Behind the striker of a fuse link we need a housing that backs up its spring and carries the trigger current.

Take the guide's flange as the datum, with depth running away from it. The guide has a spigot 18.9 mm across and 5 mm long, with a V-groove centred at 2.5 mm, 2.4 mm wide and 17.9 mm across at its root. The housing stops on the flange and must lock to the spigot.

Inside slides a pin with an 18.6 mm collar. The spring, 12.4 mm outside and 9.6 mm inside, bears at 38 mm depth with 82 N. On the back lies a soldered brass plate, 12 mm across, pulled towards the housing by two wires. A ceramic spigot on the plate reaches 3.6 mm off the axis and 0.7 mm forward of the plate, and must go in freely.

The whole must pass a 28 mm hole. Quantity is 20,000 a year.

The shape is a deep cup with a hole in its floor, and at this volume it is drawn from 0.5 mm cartridge brass, which solders well and stays soft enough to roll. Under 82 N the wall sees 82 / (π × 19.5 × 0.5) = 2.7 MPa.

The bore is 19 mm: 0.1 mm over the spigot and 0.4 mm over the pin's collar. Outside it is 20 mm, well inside the 28 mm hole. The cup is 38.5 mm long overall, which puts the inner face of its floor at 38 mm.

The floor hole is 8 mm. It clears the ceramic spigot by 0.4 mm, stays inside the spring's 9.6 mm bore, and leaves a ring 2 mm wide under the plate for solder.

The wall is straight until the cup is on the guide. Then a bead, 2.5 mm wide and 0.5 mm deep, is rolled into the V-groove and holds about 0.4 mm deep all round.

The model, in build123d:

```python
"""Striker housing. Drawn cup, floor at z = 0, rim up. A bead near its rim is rolled into the groove of the guide.

Depths in the constants run from the guide's front end, 5 mm ahead of the flange face that the rim stops on.
"""

from build123d import *

RECESS_H = 5
STROKE, OVERTRAVEL = 30, 0.5  # the pin is pushed in a little further while the two wires are fastened
PIN_COLLAR_L = 2.5
GUIDE_L = 10
CRIMP_AT, CRIMP_W, CRIMP_H = 7.5, 2.5, 0.5  # bead that locks the housing on the guide
HOUSING_BORE, HOUSING_T, HOUSING_R, HOUSING_HOLE_D = 19, 0.5, 1.5, 8
PIN_L = GUIDE_L + STROKE + PIN_COLLAR_L
FLOOR_AT = PIN_L + OVERTRAVEL
PLATE_AT = FLOOR_AT + HOUSING_T


def sheet_section(outline, thickness):
    """Section of formed sheet. outline: (x, z, corner radius) along its underside, from the axis to the rim."""
    with BuildSketch(Plane.XZ) as section:
        with BuildLine():
            FilletPolyline([p[:2] for p in outline], radius=[p[2] for p in outline[1:-1]])
            offset(amount=thickness, side=Side.LEFT)
        make_face()
    return section.sketch


def drawn(outline, thickness):
    with BuildPart() as shell:
        revolve(sheet_section(outline, thickness), axis=Axis.Z)
    return shell.part


def bead(r, z, width, depth, radius):
    """(r, z, corner radius) of a groove that is rolled into a wall."""
    return [(r, z - width / 2, 2 * radius), (r - depth, z, radius), (r, z + width / 2, 2 * radius)]


def housing_outline(crimped=True):
    outer = HOUSING_BORE / 2 + HOUSING_T
    crimp = bead(outer, PLATE_AT - CRIMP_AT, CRIMP_W, CRIMP_H, HOUSING_T) if crimped else []
    return [(0, 0, 0), (outer, 0, HOUSING_R), *crimp, (outer, PLATE_AT - RECESS_H, 0)]


crimped = True

with BuildPart() as housing:
    add(drawn(housing_outline(crimped), HOUSING_T))
    Hole(HOUSING_HOLE_D / 2)

result = housing.part
```
